- The wheel body of a 142 g toy car, between a servo's output and a soft tyre.
- Datum: the shoulder where the servo's cross axle begins, on the axis; distances run outward.
- Axle: 4.8 mm across, arms 1.8 mm, 4.0 mm long. The servo's case ends 0.6 mm inboard of the datum.
- Tyre: 14 mm wide, from 1.7 to 15.7 mm. Two beads, each 2.5 mm wide with a 17.1 mm bore when relaxed, lie at its edges; between them it is hollow, 23 mm across. It must stay centred.
- Torque: 0.049 N m when a wheel jams. Weight on the wheel: 0.5 N.
- A child pushes the wheel on and pulls it off with at most 50 N, and it must not drop off when the car is lifted.
- Car width leaves 22 mm outward of the datum.
- 40,000 a year.

Torque and grip are separate problems here, so separate features solve them. A cross-shaped seat, 4.0 mm deep with 0.1 mm of play, drives on its flanks. At a mean radius of 1.7 mm each of the four arms takes 0.049 / (4 × 0.0017) = 7 N. Two crush ribs, 0.5 mm wide and 4.7 mm apart, pinch the 4.8 mm axle and hold the wheel on. I expect about 25 N on and off, to be tested, because 0.1 mm of grip is sensitive to tolerance.

A 7.2 mm nose reaches in to the axle's shoulder. Outside, 17.8 mm seats stretch the beads by 0.7 mm, and a 19.2 mm band between them keeps the tyre centred.

Injection-moulded ABS is stiff enough for these loads. Six slit spokes and a 1.3 mm web join hub and rim without thick sections. The mould parts round the middle of the band, where the tyre hides the line.

The model, in build123d:

```python
"""Rim. z runs outward from the tyre's inner edge; the brief's datum, the axle's shoulder, lies at z = -1.7."""

from math import radians, tan
from build123d import *

AXLE_D, AXLE_ARM = 4.8, 1.8
TYRE_W = 14.0
TYRE_WALL = 2.5
RIM_D, RIM_BORE, RIM_DISH, RIM_DRAFT = 17.8, 15.6, 4.2, 1.0
RIM_BAND_D = 19.2
SPOKES, SPOKE_W, SPOKE_SLOT, SPOKE_SLOT_H, RIM_WEB = 6, 3.4, 1.2, 2.5, 1.3
HUB_D, HUB_RECESS_D, HUB_RECESS_H = 8.8, 6.6, 2.8
HUB_NOSE_D, HUB_NOSE = 7.2, 1.7
RIM_HOLE_D, RIM_HOLE_R, RIM_HOLE_H = 1.5, 6.1, 5.8
AXLE_PLAY, AXLE_GRIP, GRIP_RIB_W, AXLE_SEAT, HUB_BORE = 0.1, 0.1, 0.5, 4.0, 5.2  # a wheel should go on and off with about 25 N, to be tested


def turned(points, plane=Plane.XZ):
    """A half section (radius, height) to revolve."""
    with BuildSketch() as sketch:
        Polygon(*points, align=None)
    return plane * sketch.sketch


def cross(d, arm):
    with BuildSketch() as sketch:
        Rectangle(d + 1, arm)
        Rectangle(arm, d + 1)
        Circle(d / 2, mode=Mode.INTERSECT)
        fillet(sketch.vertices().sort_by_distance((0, 0, 0))[:4], 0.3)
    return sketch.sketch


floor, middle, lean = TYRE_W - RIM_DISH, TYRE_W / 2, tan(radians(RIM_DRAFT))
hub_floor, seat_end = floor - HUB_RECESS_H, AXLE_SEAT - HUB_NOSE
tread = [(RIM_D / 2, 0), (RIM_D / 2 + TYRE_WALL * lean, TYRE_WALL), (RIM_BAND_D / 2 - (middle - TYRE_WALL) * lean, TYRE_WALL)]  # the tyre's bead seat, and the band that locates it
with BuildPart() as rim:
    revolve(turned([(0, -HUB_NOSE), (HUB_NOSE_D / 2 - 0.3, -HUB_NOSE), (HUB_NOSE_D / 2, 0), *tread, (RIM_BAND_D / 2, middle), *[(r, TYRE_W - z) for r, z in reversed(tread)],
                    (RIM_BORE / 2, TYRE_W), (RIM_BORE / 2 - RIM_DISH * lean, floor), (HUB_RECESS_D / 2, floor), (HUB_RECESS_D / 2 - HUB_RECESS_H * lean, hub_floor),
                    (HUB_BORE / 2, hub_floor), (HUB_BORE / 2 - (hub_floor - seat_end) * lean, seat_end), (0, seat_end)]), Axis.Z)
    with BuildSketch(mode=Mode.PRIVATE) as ring:
        Circle(RIM_BORE / 2)
        Circle(HUB_D / 2, mode=Mode.SUBTRACT)
    with BuildSketch():  # pockets between the twin spokes
        add(ring.sketch)
        with PolarLocations(RIM_D / 4, SPOKES):
            Rectangle(RIM_D / 2, SPOKE_W, mode=Mode.SUBTRACT)
    extrude(amount=floor - RIM_WEB, taper=RIM_DRAFT, mode=Mode.SUBTRACT)
    with BuildSketch():  # the slit of each twin spoke
        with PolarLocations(RIM_D / 4, SPOKES):
            Rectangle(RIM_D / 2, SPOKE_SLOT)
        add(ring.sketch, mode=Mode.INTERSECT)
    extrude(amount=SPOKE_SLOT_H, taper=RIM_DRAFT, mode=Mode.SUBTRACT)
    with BuildSketch(Plane.XY.offset(floor)):
        with PolarLocations(RIM_HOLE_R, SPOKES):
            Circle(RIM_HOLE_D / 2)
    extrude(amount=-RIM_HOLE_H, taper=RIM_DRAFT, mode=Mode.SUBTRACT)
    with BuildSketch(Plane.XY.offset(-HUB_NOSE)):  # brick cross axle: its flanks drive
        add(cross(AXLE_D + AXLE_PLAY, AXLE_ARM + AXLE_PLAY))
    extrude(amount=AXLE_SEAT, mode=Mode.SUBTRACT)
    with BuildSketch():  # two crush ribs behind the nose grip opposite tips of the axle, where the hub gives between its spokes
        Rectangle(GRIP_RIB_W, HUB_BORE)
        Circle((AXLE_D - AXLE_GRIP) / 2, mode=Mode.SUBTRACT)
    extrude(amount=seat_end)
    revolve(turned([(0, -HUB_NOSE), (AXLE_D / 2 + 0.2, -HUB_NOSE), (1.2, 0.4 - HUB_NOSE), (0, 0.4 - HUB_NOSE)]), Axis.Z, mode=Mode.SUBTRACT)

result = rim.part
```
